A centrifugal sprayer pump, built 4,000 times a year by an iron foundry with a machine shop, needs the part that surrounds its 140 mm impeller and leads 380 L/min of water, pesticide or fertiliser to the outlet, at up to 9 bar and 60 °C. Forwards from the mounting flange's joint face, the impeller's rim lies at 10.5 to 23.5 mm, a 57 mm wear ring at 36 to 51 mm and the inlet clamp face (rim 85, bore 50 mm) at 105 mm; the outlet clamp face (rim 73, bore 38 mm) looks up at 37 mm, 117.5 mm above the axis and 52 mm left seen from the inlet, where rotation is clockwise. The flange brings a 158 mm pilot with an O-ring, 7 mm long, and four 3/8-16 screws on a 128 mm square; the part must vent, drain and come off forwards with hand tools.

The spiral passage and the foundry point to grey iron GJL-300, sand cast round a core. The spiral deepens from 11.5 to 25.5 mm in front of its widest plane as liquid joins it. A cone then widens from about 27 to 38 mm, which slows 380 L/min from 11 to 5.6 m/s and turns part of that speed into pressure.

The volute's wall is 5.5 mm. Its hoop stress is only 0.9 × 78 / 5.5 = 13 MPa, but the cutwater bends too, so a proof test follows. Pressure on the pilot pushes the casing off with 0.9 × 19,600 = 17.6 kN, or 4.4 kN a screw. Three screw holes run through 17 mm lugs. The fourth lies behind the outlet duct and is blind, because a through hole would open into the liquid.

Of four 1/8 NPT holes, the top one vents and the lowest drains all but about 2 mm. Two notches in the joint face take a lever, and three lugs the lathe's chuck.

The model, in CadQuery:

```python
"""Casing."""

from math import cos, hypot, radians, sin, sqrt, tan
import cadquery as cq

UNC_3_8 = (9.53, 1.588, 8)
NPT_1_8 = (10.24, 0.941, 8.6)
PIPE_TAPER = 1 / 16
DRAFT = 1.5
EDGE = 0.4  # chamfer on the cut edges that a hand meets
INLET_Z, OUTLET_X, OUTLET_Y, OUTLET_Z = -105, 52, 117.5, -37
INLET, OUTLET = (85, 62, 66.7, 50), (73, 55, 55.6, 38)  # 220 and 200 manifold clamp flanges: rim, neck, gasket recess, bore
RIM_T, RIM_SLOPE, RECESS_T, NECK_END = 4.5, 20, 2.5, 17.5
CASE_CORNER, CASE_MID, CASE_R, CASE_T = 72.5, 90.5, 14, 7
CASE_BOLTS, LUG_R, LUG_H, CASE_TAP, CASE_DRILL = 128, 9, 17, 18.5, 21
PRY_R, PRY_W, PRY_T, PRY_ANGLES = 92, 12, 2.5, (60, 240)  # notches to lever the casing off
PILOT_D, PILOT_H, WALL = 158, 7, 5.5
RING_D = 57
RING_Z = -51
INLET_HUB, CASE_SKIN = (45, -82.5), [(46.2, -40, 8), (66, -30.5), (66, -16.5), (86, -16.5, 2), (86.5, -2)]  # radius, z, fillet
OUTLET_BOSS = [(29 - EDGE, NECK_END), (29, NECK_END + EDGE), (29, 37, 4), (18, 48.5)]  # radius, depth under the outlet's face, fillet
CHAMBER, DIFFUSER = [(20, -37), (68, -25.5), (73, -14), (73, -1)], [(OUTLET[3] / 2, -1), (OUTLET[3] / 2, 24), (12.5, 47)]
WEB, WEB_Z = [(-3, 70, 4), (-3, 90, 4), (30, 87.5, 60), (70, 72, 9), (76, 52, 4), (50, 50, 4)], -21
JAW_LUG, JAW_Z = [(76, -9, 3), (90, -9, 3), (90, 9, 3), (76, 9, 3)], -38.5
VOLUTE_Z = -15
VOLUTE = [(10, 68, 12, 17), (50, 68, 12.5, 18), (90, 68, 13, 19), (135, 68, 13.5, 20.5), (180, 68, 14.5, 22), (225, 67.5, 15.5, 22.5),
          (270, 67, 16.5, 23), (300, 66.5, 17, 24.5), (330, 66, 17.5, 27), (360, 65.5, 18, 31)]  # angle, radius, half width, depth
DUCT = [(36, 58, -27.5, 18, 24), (74, OUTLET_X, OUTLET_Z, 19, 19.5)]  # y, x, z, half width, depth
TONGUE, TONGUE_R = (44.5, 56, -22.5), 7
PLUG_R, PLUG_BOSS_R, PLUG_TAP, PLUG_DRILL = 72.5, 8, 12, 14
PLUGS = [(0, PLUG_R, -38.5), (-PLUG_R, 0, -38.5), (0, -PLUG_R, -38.5), (PLUG_R, 0, -48)]


def polar(r, angle):
    return r * cos(radians(angle)), r * sin(radians(angle))


def square(side):
    return [(x * side / 2, y * side / 2) for x, y in ((1, 1), (-1, 1), (-1, -1), (1, -1))]


def placed(part, *places):
    """The part at each of these points or locations."""
    locations = [p if isinstance(p, cq.Location) else cq.Location(cq.Vector(*p)) for p in places]
    return part.newObject([part.val().moved(location) for location in locations])


def outline(*corners):
    """A face through (x, y) or (x, y, corner radius)."""
    points = [c[:2] for c in corners]
    s = cq.Sketch().polygon(points + points[:1])
    for x, y, r in (c for c in corners if len(c) == 3):
        s = s.vertices(cq.selectors.NearestToPointSelector((x, y, 0))).fillet(r).reset()
    return s


def inset(corners, t):
    """The (x, y, corner radius) of a convex outline, moved in by t."""
    moved = []
    for a, (x, y, r), b in zip(corners[-1:] + corners[:-1], corners, corners[1:] + corners[:1]):
        u = cq.Vector(x - a[0], y - a[1]).normalized()
        v = cq.Vector(b[0] - x, b[1] - y).normalized()
        p = cq.Vector(x, y) + (v - u) * (t / u.cross(v).Length)
        moved.append((p.x, p.y, r - t))
    return moved


def turned(*corners):
    """A round body from its half section in (radius, z)."""
    return cq.Workplane("XZ").placeSketch(outline(*corners)).revolve(360, (0, 0, 0), (0, 1, 0))


def solid(*corners):
    """The same, filled to the axis."""
    return turned((0, corners[0][1]), *corners, (0, corners[-1][1]))


def ring(outside, bore, height, z=0):
    return turned((bore / 2, z), (outside / 2, z), (outside / 2, z + height), (bore / 2, z + height))


def drilled(d, depth):
    """A hole from z = 0 down, with the drill's point."""
    return turned((0, 0), (d / 2, 0), (d / 2, -depth), (0, -depth - d / 2 * tan(radians(20))))


def tapped(thread, tap, depth):
    return drilled(thread[2], depth).union(ring(thread[0], 0, -tap))


def countersink(d, way=-1):
    """Breaks the mouth of a hole that runs that way from z = 0."""
    return solid((d / 2 + 2 * EDGE, -way * EDGE), (d / 2 - EDGE, 2 * way * EDGE))


def rim_of(part):
    """The outline of the largest flat face at the top."""
    return max(part.faces(">Z").vals(), key=lambda f: f.Area()).outerWire()


def pipe_cone(d, *heights):
    """A pipe thread's taper in (radius, z), at these heights over the mouth, where it is d across."""
    return [((d + h * PIPE_TAPER) / 2, h) for h in heights]


def barrel(corner, mid, radius, t=0):
    """A square with bowed sides, moved in by t."""
    bow = (corner**2 + (mid - corner) ** 2) / (2 * (mid - corner))  # radius of a side
    x = mid - bow  # its centre
    q = (x + sqrt(2 * (bow - radius) ** 2 - x**2)) / 2  # centre of a rounded corner, at (q, q)
    reach = (bow - t) / hypot(q - x, q)
    a, b = x + reach * (q - x), reach * q  # where side and corner meet
    m, c = mid - t, q + (radius - t) * cos(radians(45))
    ends = [(a, -b), (a, b), (b, a), (-b, a), (-a, b), (-a, -b), (-b, -a), (b, -a)]
    middles = [(m, 0.0), (c, c), (0.0, m), (-c, c), (-m, 0.0), (-c, -c), (0.0, -m), (c, -c)]
    s = cq.Sketch()
    for start, middle, end in zip(ends, middles, ends[1:] + ends[:1]):
        s = s.arc(start, middle, end)
    return s.assemble()


def drafted(face, start, end, angle=DRAFT, edge=0):
    """A face drawn from z = start to end, narrowing on the way, with its far edge rounded.

    face(t) gives the face moved in by t.
    """
    near = face(0).moved(cq.Location(cq.Vector(0, 0, start)))
    far = face(abs(end - start) * tan(radians(angle))).moved(cq.Location(cq.Vector(0, 0, end)))
    body = cq.Workplane().placeSketch(near, far).loft(ruled=True)
    if edge:
        body = body.faces("<Z" if end < start else ">Z").edges().fillet(edge)
    return body


def blend(body, shape, radius):
    """Adds a shape to a casting, with a fillet where they meet."""
    old = cq.Compound.makeCompound(body.edges().vals() + shape.edges().vals())

    def is_new(e):
        return old.distance(cq.Vertex.makeVertex(*e.positionAt(0.5).toTuple())) > 1e-4

    return body.union(shape).edges().filter(is_new).fillet(radius)


def clamp_flange(rim, neck, recess, bore):
    """Outside and inside of a clamp flange, in (radius, depth under its face)."""
    flank = [(r, RIM_T + (rim / 2 - r) * tan(radians(RIM_SLOPE))) for r in (rim / 2 - EDGE, neck / 2)]
    return ([(rim / 2 - 0.5, 0), (rim / 2, 0.5), (rim / 2, RIM_T - EDGE), *flank, (neck / 2, NECK_END)],
            [(recess / 2 + EDGE, 0), (recess / 2, EDGE), (recess / 2, RECESS_T), (bore / 2 + EDGE, RECESS_T), (bore / 2, RECESS_T + EDGE)])


OUTLET_FACE = cq.Plane(origin=(OUTLET_X, OUTLET_Y, OUTLET_Z), xDir=(1, 0, 0), normal=(0, -1, 0)).location
INLET_OUT, INLET_IN = ([(r, INLET_Z + z) for r, z in side] for side in clamp_flange(*INLET))
INLET_OUT += [INLET_HUB]
CASE_BORE = [(PILOT_D / 2 + 1.2, 0), (PILOT_D / 2, -1.9), (PILOT_D / 2, -PILOT_H - 1)]
RING_BORE = [(RING_D / 2, -30), (RING_D / 2, RING_Z), (INLET[3] / 2, RING_Z)]


def half_ellipse(w, depth):
    """From (0, w) round to (0, -w), as a Bezier curve with weights 3, 1, 1, 3."""
    edge = cq.Edge.makeBezier([cq.Vector(x, y) for x, y in ((0, w), (2 * depth, w), (2 * depth, -w), (0, -w))])
    curve = edge._geomAdaptor().Bezier()
    curve.SetWeight(1, 3)
    curve.SetWeight(4, 3)
    return edge


def volute_section(wall, centre, angle, half, front, back):
    """Two half ellipses."""
    w = half - wall
    halves = [half_ellipse(w, wall - front), half_ellipse(-w, back - wall)]
    plane = cq.Plane(origin=centre, xDir=(0, 0, 1), normal=(*polar(1, angle + 90), 0))
    return cq.Wire.assembleEdges(halves).moved(plane.location)


def volute(wall):
    """The widening spiral and the duct that rises from it, that much under their skin."""
    spiral = [volute_section(wall, (*polar(r, angle), VOLUTE_Z), angle, half, depth, -VOLUTE_Z - 3.5) for angle, r, half, depth in VOLUTE]
    duct = [volute_section(wall, (x, y, z), 0, half, depth, depth) for y, x, z, half, depth in DUCT]
    return cq.Workplane(obj=cq.Solid.makeLoft(spiral)).union(cq.Workplane(obj=cq.Solid.makeLoft(spiral[-1:] + duct)))


def casing_outside():
    lug = solid((LUG_R, -LUG_H, 1.5), (LUG_R + 0.4, -2))
    body = blend(solid(*INLET_OUT, *CASE_SKIN), placed(lug, *square(CASE_BOLTS)[1:]), 3)  # screw lugs
    body = blend(body, drafted(lambda t: barrel(CASE_CORNER, CASE_MID, CASE_R, t), 0, -CASE_T), 0.8)
    body = body.union(volute(0))
    body = body.union(placed(solid(*clamp_flange(*OUTLET)[0], *OUTLET_BOSS), OUTLET_FACE))
    body = body.union(drafted(lambda t: outline(*inset(WEB, t)), -2, WEB_Z, 3, edge=2))  # web behind the outlet
    jaw = drafted(lambda t: outline(*inset(JAW_LUG, t)), -2, JAW_Z, edge=1.5)
    body = body.union(placed(jaw, *[cq.Location(cq.Vector(0, 0, 0), cq.Vector(0, 0, 1), a) for a in (0, 120, 240)]))
    for x, y, z in PLUGS:
        body = body.union(placed(solid((PLUG_BOSS_R, z, 1), (PLUG_BOSS_R + 0.5, -20)), (x, y)))
    return body


def casing_inside():
    return (
        solid(*CHAMBER)
        .union(volute(WALL))
        .union(placed(solid(*DIFFUSER), OUTLET_FACE))
        .union(cq.Workplane(origin=TONGUE).sphere(TONGUE_R))  # blunts the cutwater
        .cut(placed(solid((LUG_R, -CASE_DRILL - WALL, 5), (LUG_R, 0)), square(CASE_BOLTS)[0]))  # keeps a wall round the blind screw hole
    )


screw_hole = ring(UNC_3_8[0], 0, -LUG_H).union(placed(countersink(UNC_3_8[0], 1), (0, 0, -LUG_H)))
plug_hole = drilled(NPT_1_8[2], PLUG_DRILL).union(solid(*pipe_cone(NPT_1_8[0], 0, -PLUG_TAP))).union(countersink(NPT_1_8[0]))
pry_notches = (
    cq.Workplane()
    .pushPoints([cq.Location(cq.Vector(*polar(PRY_R + PRY_W / 2, a)), cq.Vector(0, 0, 1), a) for a in PRY_ANGLES])
    .slot2D(2 * PRY_W, PRY_W)
    .extrude(-PRY_T)
)

casing = (
    casing_outside()
    .cut(casing_inside())
    .cut(solid(*CASE_BORE))
    .cut(solid(*RING_BORE, *INLET_IN[::-1]))
    .cut(placed(solid(*clamp_flange(*OUTLET)[1]), OUTLET_FACE))
    .cut(placed(screw_hole, *square(CASE_BOLTS)[1:]))
    .cut(placed(tapped(UNC_3_8, CASE_TAP, CASE_DRILL), square(CASE_BOLTS)[0]))  # blind behind the duct
    .cut(placed(plug_hole, *[cq.Location(cq.Vector(*at), cq.Vector(1, 0, 0), 180) for at in PLUGS]))  # 1/8-27 NPT
    .cut(pry_notches)
)

result = casing.newObject(rim_of(casing).Edges()).chamfer(EDGE)
```
